- The face on which customers mount their tools, at the end of a robot's last axis.
- Datum: the front face of the gear unit's output; heights in mm outward.
- Gear unit: 42 across, with a central recess 24 wide and 2.5 deep, five M3 threads on a 13.5 circle, and a slot for a 5 mm pin at 15.75 from the axis. Its housing bears a zero line.
- Tool side: face at height 12, to ISO 9409-1-31.5. That means a 40 h8 outside, a 20 H7 bore, and on a 31.5 circle seven M5 threads and one 5 H7 pin hole.
- The axis's zero position must be readable from outside.
- Peak loads: 23 N m of twist and 55 N m of tilt.
- Tools are changed often.
- 1,000 flanges are made a year.

The standard fixes the outer face, so the work lies in joining it to a small gear output within 12 mm. The threads see many tool changes. I take heat-treated 42CrMo4, turned and drilled, and blacken it, as that hardly alters the fits.

A 2 mm spigot centres the flange in the gear unit's recess. The five M3 screws sit at the bottom of the 20 mm bore, on a floor 5 mm thick with the spigot, so their heads stay below the tool's face. The 55 N m tilt about the rim, 20 mm away, is 2.8 kN in all, with up to 0.7 kN on one screw.

The pin hole goes right through. One pin then locates the tool and also enters the gear unit's slot. At 23 N m it carries 1.5 kN, or 74 MPa in shear.

The M5 threads are 8.5 mm deep and blind. A small drilled mark on the rim, in line with the pin, meets the zero line.

The part in build123d (millimetres):

```python
"""Tool flange."""

import math
from collections import namedtuple
from build123d import *

def ring(d, count, start=0):
    """Evenly spaced places on a pitch circle."""
    return [polar(d / 2, start + 360 * k / count) for k in range(count)]


def polar(r, angle, about=(0, 0)):
    return (about[0] + r * math.cos(math.radians(angle)), about[1] + r * math.sin(math.radians(angle)))


def tap_drill(d, pitch):
    return round(d - pitch, 1)


Cut = namedtuple("Cut", "kind side top bottom where d extra", defaults=(0, 0))
FLANGE_FACE = 80
DRAFT = 1.5
LEAD_IN = 0.5
SEAL_LEAD, SEAL_ANGLE = 2.5, 20  # the cone that eases an O-ring or a lip seal into its bore, ISO 3601-2
SLIDING = 0.02
DRILL_POINT = 140
PITCH = {3: 0.5, 4: 0.7, 5: 0.8, 6: 1, 8: 1.25, 10: 1.5, 12: 1.75, 16: 2}
CLEAR = {3: 3.4, 4: 4.5, 5: 5.5, 6: 6.6, 8: 9, 10: 11, 12: 14, 16: 18}
A6_FACE = 68
FLANGE_SCREWS = ring(13.5, 5)
TOOL_CIRCLE = ring(31.5, 8, 90)  # ISO 9409-1-31.5: the pin hole, then seven M5
FLANGE_T = FLANGE_FACE - A6_FACE
FLANGE_CUTS = {
    "tool threads": Cut("tap", "+Z", FLANGE_T, 3.5, TOOL_CIRCLE[1:], 5),
    "pin hole": Cut("ream", "+Z", FLANGE_T, -0.5, TOOL_CIRCLE[:1], 5),
    "screw holes": Cut("drill", "+Z", 3, -2.5, FLANGE_SCREWS, CLEAR[3]),
}
FLANGE_MARK = {"zero mark": Cut("drill", "+Y", 20, 19.5, [(0, 2)], 2)}  # meets the line on the reducer at A6 = 0
Turned = namedtuple("Turned", "outside inside")
TOOL_FLANGE = Turned([(24 - SLIDING, -2, 0), (40, 0, FLANGE_T)], [(20, 3, FLANGE_T)])


def spot(axis, level, u=0, v=0):
    """The point at level along an axis, with u and v along the two others."""
    point = [u, v]
    point.insert("XYZ".index(axis[-1]), level)
    return Vector(*point)


def way(side):
    return spot(side, -1 if side[0] == "-" else 1)


def seat(side, level, u=0, v=0):
    """A place whose z points to that side."""
    return Plane(spot(side, level, u, v), x_dir=(0, 1, 0) if side[-1] == "X" else (1, 0, 0), z_dir=way(side)).location


def tangents(circles, grow=0):
    """For each circle of an outline: where the outline meets it, the middle of its arc, where it leaves, and its radius."""
    pairs = zip(circles, circles[1:] + circles[:1])
    normals = [math.degrees(math.atan2(b[1] - a[1], b[0] - a[0]) - math.acos((a[2] - b[2]) / math.dist(a[:2], b[:2]))) for a, b in pairs]
    arcs = []
    for (u, v, r), before, after in zip(circles, normals[-1:] + normals, normals):
        sweep = (after - before) % 360 if r >= 0 else -((before - after) % 360)
        arcs.append((*(polar(r + grow, before + sweep * k, (u, v)) for k in (0, 0.5, 1)), r + grow))
    return arcs


def outline(axis, level, circles, grow=0):
    """The sketch of an outline, square to an axis."""
    if len(circles) == 1:
        return Face(Wire.make_circle(circles[0][2] + grow, Plane(seat(axis[-1], level, *circles[0][:2]))))
    arcs, edges = tangents(circles, grow), []
    for (start, middle, end, r), following in zip(arcs, arcs[1:] + arcs[:1]):
        if r:
            edges.append(Edge.make_three_point_arc(*(spot(axis, level, *p) for p in (start, middle, end))))
        edges.append(Edge.make_line(spot(axis, level, *end), spot(axis, level, *following[0])))
    return Face(Wire(edges))


def slab(axis, start, end, circles, mode=Mode.ADD):
    """Extrudes an outline along an axis."""
    extrude(outline(axis, start, circles), abs(end - start), dir=spot(axis, end - start).normalized(), mode=mode)


def half_section(points):
    return Face(Wire.make_polygon([(r, 0, z) for r, z in points]))


def spin(points, mode=Mode.ADD):
    """Revolves a half section (r, z) about z."""
    revolve(half_section(points), Axis.Z, mode=mode)


def stepped(steps, inside=False):
    """The profile (r, z) of turned steps, with a lead-in on each outward edge."""
    s, points = -1 if inside else 1, []
    for k, (d, z0, z1) in enumerate(steps):
        c = min(LEAD_IN if d > 23 else 0.3, (z1 - z0) / 4)
        first, last = (not 0 <= n < len(steps) or s * steps[n][0] < s * d for n in (k - 1, k + 1))
        points += [(d / 2 - s * c, z0), (d / 2, z0 + c)] if first else [(d / 2, z0)]
        points += [(d / 2, z1 - c), (d / 2 - s * c, z1)] if last else [(d / 2, z1)]
    return points


def profiles(piece):
    """Outside and inside profile of a turned piece, both with z rising; a blind bore ends square."""
    outer, inner = stepped(piece.outside), stepped(piece.inside, True)
    low, high = outer[0][1], outer[-1][1]
    if not inner:
        return outer, [(0, low), (0, high)]
    if inner[0][1] > low:
        inner[:2] = [(0, low), (0, inner[0][1]), (inner[1][0], inner[0][1])]
    if inner[-1][1] < high:
        inner[-2:] = [(inner[-2][0], inner[-1][1]), (0, inner[-1][1]), (0, high)]
    return outer, inner


def turn(piece):
    outer, inner = profiles(piece)
    spin(outer + inner[::-1])


def drafted(axis, start, end, circles, parting=0, edges=(0, 0), draft=DRAFT):
    """A cast or moulded body: the outline holds at the parting and narrows away from it; edges rounds its two ends."""
    widest = min(max(parting, min(start, end)), max(start, end))
    levels = list(dict.fromkeys((start, widest, end)))
    solid = Solid.make_loft([outline(axis, z, circles, -abs(z - widest) * math.tan(math.radians(draft))).outer_wire() for z in levels], ruled=True)
    for level, radius in zip((start, end), edges):
        if radius:
            rim = min(solid.faces(), key=lambda f: abs(f.center().dot(way(axis)) - level))
            solid = solid.fillet(radius, rim.edges())
    return solid


def hole_profile(cut):
    """Half section of a bored, drilled, reamed or tapped hole, down from its mouth."""
    r, depth, cone = cut.d / 2, abs(cut.top - cut.bottom), 1 / math.tan(math.radians(DRILL_POINT / 2))
    if cut.kind == "ring":
        return [(cut.extra / 2, 0), (r, 0), (r, -depth), (cut.extra / 2, -depth)]
    bevel = LEAD_IN if cut.kind == "fit" else cut.extra / 2 - r if cut.kind == "drill" else 0
    mouth = [(0, 0), (r + bevel, 0), (r, -bevel)] if bevel > 0 else [(0, 0), (r, 0)]
    if cut.kind == "seal":
        mouth = [(0, 0), (r + SEAL_LEAD * math.tan(math.radians(SEAL_ANGLE)), 0), (r, -SEAL_LEAD)]
    if cut.kind in ("tap", "ream"):
        pitch = cut.kind == "tap" and (cut.extra or PITCH[cut.d])
        core, under = (tap_drill(cut.d, pitch) / 2, 2 * pitch) if pitch else (round(cut.d - 0.2, 1) / 2, 1)
        return mouth + [(r, -depth), (core, -depth), (core, -depth - under), (0, -depth - under - core * cone)]
    return mouth + [(r, -depth), (0, -depth - r * cone * (cut.kind == "drill"))]


def machine(cuts):
    """Takes the machined features off the piece, one after another."""
    for cut in cuts.values():
        if cut.kind in ("face", "pocket"):
            slab(cut.side, cut.top, cut.bottom, cut.where, Mode.SUBTRACT)
        elif cut.kind == "notch":
            add(drafted(cut.side, cut.top, cut.bottom, [(*end, abs(cut.top - cut.bottom) + 0.05) for end in cut.where], cut.top, draft=45), mode=Mode.SUBTRACT)
        else:
            tool = Solid.revolve(half_section(hole_profile(cut)), 360, Axis.Z)
            with Locations([seat(cut.side, cut.top, *place) for place in cut.where]):
                add(tool, mode=Mode.SUBTRACT)


with BuildPart() as flange:
    turn(TOOL_FLANGE)
    machine(FLANGE_CUTS | FLANGE_MARK)

result = flange.part
```
